At each end of a moulded racking panel, this part ties a plastic ear, 3.4 mm thick and 19.4 mm high, to the 3 mm steel side of a circuit breaker's cradle. Ear and side stand about 25.8 mm apart and have openings of 6.6 mm on one axis for M6 x 12 screws, one from either side; the sloping edge of the steel passes 9.5 mm from that axis. The panel slides in between the cradle's sides with the parts already screwed to its ears, and carries only light hand forces; 8,000 of the parts are needed a year.

I use a plain round spacer of free-cutting steel, because facing and tapping bright bar is all the work it needs. It is zinc plated.

It is 25.5 mm long, 0.3 mm less than the gap. The panel can then slide in with both spacers on it, and the outer screws draw the slightly flexible ears out until the spacers meet the steel.

The diameter is 18 mm. That keeps the end face just inside the side's sloping edge, 9.5 mm from the axis, and almost fills the height of the ear, so the clamping force is spread over the plastic.

One M6 thread runs right through, tapped in one pass from one end, so the spacer fits either way round. Two 12 mm screws reach 24 mm at the very most and cannot meet inside.

The model, in OpenSCAD:

```openscad
// Panel spacer.

$fn = 96;

CRADLE_HALF = 220.5;
SHEET = 3;
INNER = CRADLE_HALF - SHEET;

d = 18;
length = INNER - 192;
thread = 6;
lead = 0.4;
eps = 0.01;

// A shaft along z, with a lead-in at both ends.
module shaft(d, length) {
    cylinder(h = lead, r1 = d / 2 - lead, r2 = d / 2);
    rotate_extrude()
        polygon([
            [0, 0],
            [d / 2 - lead, 0],
            [d / 2, lead],
            [d / 2, length - lead],
            [d / 2 - lead, length],
            [0, length]
        ]);
}

difference() {
    shaft(d, length);
    translate([0, 0, -eps])
        cylinder(h = length + 2 * eps, d = thread);
}
```
